- Carries and swings a robot's arm at the shoulder. The arm's cable, with its 9 mm plug, runs through it.
- Datum: the face that meets the arm's joint ring; distances run inward along the axis.
- Ring: a stem 50 × 30 with M4 threads at ±19, ±10 and two 4 mm dowels at ±21.
- Bearings, 30 bore, at 14 to 27 and 58 to 71, with a spacer between.
- Belt pulley, 30 bore, 71 to 111, keyed 8 × 7 × 25. A KM6 nut, M30 × 1.5, clamps pulley, spacer and inner rings.
- Encoder ring, 25 bore, 12 long, at the inner end.
- The arm must draw out from outside and leave pulley and key behind.
- Peak 50 N m torque with 54 N m bending at the outer bearing.
- 40 a year.

To draw out, the shaft must only get thinner inward: a 52 mm flange, a 35 mm shoulder against the outer bearing, 29.98 mm through bearings and pulley, and 24.98 mm for the encoder. The keyway is open to the inner end, so the key stays in the pulley.

A 16 mm bore passes the plug. C45 suits the thread and the keyway; it is turned, milled, drilled and blackened.

At the outer bearing the 30/16 mm tube has 2,436 mm³, so 54 N m gives 22 MPa. At the keyway, counting only a tube to its floor, 22 mm across, 50 N m gives 33 MPa in shear. The key's flank carries about 65 MPa.

The 6 mm flange has four 4.5 mm screw holes. Two reamed 4.03 mm holes slide over the dowels, which carry the torque: 50 / 0.042 = 1.2 kN each, 60 MPa on the 5 mm of wall that a dowel fills.

CAD program (FreeCAD, mm):

```python
"""Pitch shaft, drawn from its inner end with z outward; the face that meets the arm's joint ring lies at z = 131."""

import FreeCAD as App
import Part
from FreeCAD import Vector

X = Vector(1, 0, 0)
Z = Vector(0, 0, 1)
CLEAR = {3: 3.4, 4: 4.5, 5: 5.5, 6: 6.6, 8: 9, 10: 11}
EDGE = 0.5  # lead-in chamfer of turned pieces
SLIP = 0.02  # comes off a shaft that slides into its hub
KEY_8 = (8, 7, 25, 4)  # width, height, length, depth in the shaft
PITCH_SHAFT = [(25 - SLIP, 12), (30 - SLIP, 117), (35, 125), (52, 131)]  # steps (diameter, up to z)
PITCH_SHAFT_BORE = [(16, 131)]
PITCH_KEY = 33
STEM_BOLTS = (38, 20)
STEM_DOWELS = 42
DOWEL_SLIP_HOLE = 4.03  # the dowels are tight in the ring, and slide into the flange


def grid(a, b):
    return [(i * a / 2, j * b / 2) for i in ((-1, 1) if a else (0,)) for j in ((-1, 1) if b else (0,))]


def stepped(steps, side):
    """The (r, z) outline of a turned outside (side 1) or bore (side -1), with its edges broken."""
    points = [(steps[0][0] / 2 - side * EDGE, 0), (steps[0][0] / 2, EDGE)]
    for (a, z), (b, _) in zip(steps, steps[1:]):
        a, b = a / 2, b / 2
        if abs(b - a) < EDGE:
            points += [(a, z), (b, z + EDGE)]
        else:
            points += [(a, z), (b - side * EDGE, z), (b, z + EDGE)] if side * (b - a) > 0 else [(a, z - EDGE), (a - side * EDGE, z), (b, z)]
    r, z = steps[-1][0] / 2, steps[-1][1]
    return points + [(r, z - EDGE), (r - side * EDGE, z)]


def section_of(outside, inside):
    """Half the section of a turned piece, ready to revolve."""
    outline = stepped(outside, 1) + stepped(inside, -1)[::-1]
    points = [Vector(r, 0, z) for r, z in outline]
    return Part.Face(Part.makePolygon(points + points[:1]))


def keyseat(width, height, length, place):
    """A keyway with round ends, along z; the place is the middle of its floor."""
    r = width / 2
    straight = length / 2 - r
    a = place + Vector(0, -r, -straight)
    b = place + Vector(0, -r, straight)
    c = place + Vector(0, r, straight)
    d = place + Vector(0, r, -straight)
    slot = Part.Wire([
        Part.LineSegment(a, b).toShape(),
        Part.Arc(b, place + Z * (length / 2), c).toShape(),
        Part.LineSegment(c, d).toShape(),
        Part.Arc(d, place - Z * (length / 2), a).toShape(),
    ])
    return Part.Face(slot).extrude(X * height)


def flange_holes(outside):
    """Four screws and two dowels, for the stem of a joint ring."""
    end, t = outside[-1][1], outside[-1][1] - outside[-2][1]
    screws = [Part.makeCylinder(CLEAR[4] / 2, t, Vector(x, y, end - t)) for x, y in grid(*STEM_BOLTS)]
    dowels = [Part.makeCylinder(DOWEL_SLIP_HOLE / 2, t, Vector(x, y, end - t)) for x, y in grid(STEM_DOWELS, 0)]
    return screws + dowels


KEY_RUN_OUT = 27  # the keyway is open to the shaft's end: with the nut undone the arm slides out, and leaves key and pulley behind
width, height, length, shaft_depth = KEY_8
PITCH_KEYSEAT = Vector(PITCH_SHAFT[1][0] / 2 - shaft_depth, 0, PITCH_KEY - KEY_RUN_OUT / 2)

shaft = section_of(PITCH_SHAFT, PITCH_SHAFT_BORE).revolve(Vector(0, 0, 0), Z, 360)
shaft = shaft.cut(keyseat(width, height, length + KEY_RUN_OUT, PITCH_KEYSEAT))
shaft = shaft.cut(flange_holes(PITCH_SHAFT))

result = shaft
Part.show(result)
```
